The connector box of a rotary stage needs a skeleton that carries its board, end plate, cover and cable. Sizes run outward from a flat on the stage's housing and up from the ledge below it. The housing has M3 threads 7.5 mm either side of centre, 6 mm up. A 28 mm wide sensor board lies with its outer face at 8.3 mm, screwed by two M2 at ±11.3 mm, 19 mm up. The end plate stands at 39 mm, with M2 screws at ±11.3 mm, 14 mm up. Behind it sit a socket nut 15 mm over its corners, 9.7 mm up, and a switch 24 mm wide over its ears, 24 mm up. The cover is 29 mm wide inside, with M2.5 screws at 18 and 27 mm, 20.5 mm up, on one side. Motor leads need a tie point and the earth lead an M3 screw. Plugs are pushed and pulled by hand; 400 a year.

One piece milled from 6061-T6 locates everything from the same faces, and no mould pays at 400 a year. It is 28.8 mm wide, so the cover slips over it.

A foot 12 mm deep sits on the ledge against the flat, held by two long M3 screws. Above it, two arms 5.9 mm thick stand 17 mm apart. Their inner ends take the board's screws, their outer ends the end plate's, and one side the cover's.

Toward the end plate the arms drop from 23.5 to 17 mm high, because the switch's ears are wider than the gap between them. The 2.5 mm floor is open at that end for the socket and its wires. A 3 mm bridge left between two windows in the floor takes the cable tie.

The earth screw enters the side of the foot. Its seat is masked from the black anodising, which would insulate it. So are the faces where foot and housing meet, or the earth could end at the frame.

The model, in CadQuery:

```python
"""Box frame."""

import cadquery as cq

PITCH = {1.6: 0.35, 2: 0.4, 2.5: 0.45, 3: 0.5, 4: 0.7, 5: 0.8}  # ISO 261, coarse
CLEAR = {1.6: 1.8, 2: 2.4, 2.5: 2.9, 3: 3.4, 4: 4.5, 5: 5.5, 6: 6.6}  # ISO 273, medium
CHIP_ROOM = 3  # pitches drilled past a blind thread
FRAME_L, FRAME_W, FRAME_CORNER = 39, 28.8, 3
FRAME_FOOT_L = 12
FRAME_UNDER, FRAME_FLOOR, FRAME_END_TOP, FRAME_TOP = 12, 14.5, 17, 23.5
FRAME_GAP = 17  # between the arms
FRAME_STEP_X = 31
FRAME_WINDOWS = ((13, 19), (22, 46))  # the bridge between them takes the cable tie
FRAME_WINDOW_R = 2.5
FRAME_SCREW_Y = 7.5
FRAME_SCREW_Z = 6
EARTH_SCREW = (11, 7.5)  # z, x; the ring terminal's seat and the frame's are masked from the anodising
EARTH_THREAD = 7
BOARD_X = 8.3  # its parts' side
BOARD_SCREW_Y = 11.3
BOARD_SCREW_Z = 19
SMALL_THREAD = 5.5
PANEL_SCREW_Y, PANEL_SCREW_Z = 11.3, 14
COVER_SCREW_X, COVER_SCREW_Z = (18, 27), 20.5  # on the far side
FRAME_SCREWS = [(y, FRAME_SCREW_Z) for y in (-FRAME_SCREW_Y, FRAME_SCREW_Y)]
BOARD_SCREWS = [(BOARD_SCREW_Z, y) for y in (-BOARD_SCREW_Y, BOARD_SCREW_Y)]
PANEL_SCREWS = [(y, PANEL_SCREW_Z) for y in (-PANEL_SCREW_Y, PANEL_SCREW_Y)]
COVER_SCREWS = [(COVER_SCREW_Z, x) for x in COVER_SCREW_X]


def tapped(size, depth, room=CHIP_ROOM):
    """A blind tapped hole with its chip room, as cboreHole's sizes."""
    return size - PITCH[size], size, depth, depth + room * PITCH[size]


frame = (
    cq.Workplane("XZ")
    .polyline([(0, 0), (FRAME_FOOT_L, 0), (FRAME_FOOT_L, FRAME_UNDER), (FRAME_L, FRAME_UNDER), (FRAME_L, FRAME_END_TOP),
               (FRAME_STEP_X, FRAME_END_TOP), (FRAME_STEP_X, FRAME_TOP), (BOARD_X, FRAME_TOP), (BOARD_X, FRAME_FLOOR),
               (0, FRAME_FLOOR)])
    .close()
    .extrude(FRAME_W / 2, both=True)
    .edges("|Z").edges("<X").chamfer(FRAME_CORNER)
)
frame = frame.cut(
    cq.Workplane("XY", origin=(0, 0, FRAME_FLOOR))
    .box(FRAME_L, FRAME_GAP, FRAME_TOP, centered=(False, True, False))
)
for start, end in FRAME_WINDOWS:
    frame = frame.cut(
        cq.Workplane("XY")
        .box(end - start, FRAME_GAP, FRAME_TOP, centered=(True, True, False))
        .edges("|Z").fillet(FRAME_WINDOW_R)
        .translate(((start + end) / 2, 0, 0))
    )

foot = cq.Workplane("YZ", origin=(FRAME_FOOT_L, 0, 0))
far_side = cq.Workplane("ZX", origin=(0, FRAME_W / 2, 0))
panel_end = cq.Workplane("YZ", origin=(FRAME_L, 0, 0))
board_end = cq.Workplane("ZY", origin=(BOARD_X, 0, 0))

frame = (
    frame
    .copyWorkplane(foot).pushPoints(FRAME_SCREWS).hole(CLEAR[3], FRAME_FOOT_L)
    .copyWorkplane(far_side).pushPoints([EARTH_SCREW]).cboreHole(*tapped(3, EARTH_THREAD))
    .copyWorkplane(panel_end).pushPoints(PANEL_SCREWS).cboreHole(*tapped(2, SMALL_THREAD))
    .copyWorkplane(board_end).pushPoints(BOARD_SCREWS).cboreHole(*tapped(2, SMALL_THREAD))
    .copyWorkplane(far_side).pushPoints(COVER_SCREWS).hole(2.5, FRAME_W / 2)
)

result = frame
```
